The bracket of a lift screw is set to its guide rails with a dial gauge, and this part fills the gap under each of its four bolting points. Two M12 bolts, 40 mm apart, pass through each one. Measured from the line through those bolts, the base plate's edge is 15 mm outward, and a 12.7 mm gusset stands on the bracket's foot from 23 to 36 mm inward. The supporting tube below is 76.2 mm wide along the bolt line. The gap comes out anywhere from 0 to 3 mm, and the bracket must be free to shift 1 mm sideways while it is set. The screw's pull adds up to 8 kN of pressure at one point. Forty places a year need filling.

Most of the load comes down through the gusset, so the shim has to reach under it and not just round the bolts. It runs 36 mm inward, to the gusset's far face, and 15 mm outward, to the edge of the plate. Its 74 mm length stays within the tube below.

The two holes are 14.5 mm for M12 bolts, which leaves 1.25 mm all round for setting the bracket. On about 3400 mm² of net area, 8 kN adds only 2.3 MPa, so plain DC01 sheet will do, zinc plated.

It is cut by laser at a nominal 1.52 mm. Thinner sheets of the same outline make up the pack to whatever the gauge asks. Corners are rounded to 6 mm.

The part in CadQuery (millimetres):

```python
"""Drive shim."""

import cadquery as cq

T15 = 1.52
DRIVE_BOLT_PITCH = 40
DRIVE_BOLT_HOLE = 14.5
DRIVE_SHIM = (74, 36, 15)


def make_drive_shim():
    """It reaches in under the gusset, toward +y."""
    length, inward, outward = DRIVE_SHIM
    return (
        cq.Workplane("XY")
        .center(0, (inward - outward) / 2)
        .rect(length, inward + outward)
        .extrude(T15)
        .edges("|Z")
        .fillet(6)
        .faces(">Z")
        .workplane(origin=(0, 0, T15))
        .rarray(DRIVE_BOLT_PITCH, 1, 2, 1)
        .hole(DRIVE_BOLT_HOLE)
    )


result = make_drive_shim()
```
